Each soft duct of a small drone is caught between a floor plate and a rim strip. This piece keeps the two at their distance and joins them.

- Distance between plate and strip: 26 mm.
- From below, an M2 x 6 screw comes through the 2.66 mm plate; from above, an M2 x 6 through the 1.5 mm strip. Both have 2.2 mm holes.
- It stands inside a soft wall 12.5 mm thick, which it also locates sideways.
- A hard landing puts 30 N on one of these places, along the axis.
- Fourteen go into each drone, so 7,000 a year, and every tenth of a gram counts.
- The bench replaces them: there should be no wrong way up.

7,000 a year of a plain round spacer is bar work: turned from 6061-T6, tapped M2 at both ends and anodised.

The diameter is 3.5 mm. Round an M2 thread that leaves a 0.75 mm wall, or 6.5 mm² of metal. 30 N on it makes under 5 MPa, so strength doesn't set the size. The wall for the thread and a face for the 2.2 mm holes do.

The screws enter by 3.3 mm below and 4.5 mm above. Both ends are tapped 7 mm deep and drilled 9 mm, so neither screw can bottom, and the piece goes in either way up. About 7 mm in the middle stays solid. The ends have 0.2 mm chamfers, small enough to keep most of the bearing face. The round outside slides through the soft wall without tearing it.

CAD program (OpenSCAD, mm):

```openscad
// Standoff.

$fn = 96;

DUCT_H = 26;
M2 = [2, 0.4, 1.6];  // major diameter, pitch, core diameter
STANDOFF_D = 3.5;
SPACER_CHAMFER = 0.2;
STANDOFF_TAP = 7;
STANDOFF_DRILL = 9;

function drill_point(d) = d / 2 / tan(59);

// The half section of one end, as r, z points from the axis to the outside.
function end_section(d, size, tapped, drilled) =
    let (major = size[0], core = size[2])
    [
        [0, drilled + drill_point(core)],
        [core / 2, drilled],
        [core / 2, tapped],
        [major / 2, tapped],
        [major / 2, 0],
        [d / 2 - SPACER_CHAMFER, 0],
        [d / 2, SPACER_CHAMFER]
    ];

module standoff(d, size, tapped, drilled) {
    end = end_section(d, size, tapped, drilled);
    top = [for (i = [len(end) - 1 : -1 : 0]) [end[i][0], DUCT_H - end[i][1]]];

    rotate_extrude()
        polygon(concat(end, top));
}

standoff(STANDOFF_D, M2, STANDOFF_TAP, STANDOFF_DRILL);
```
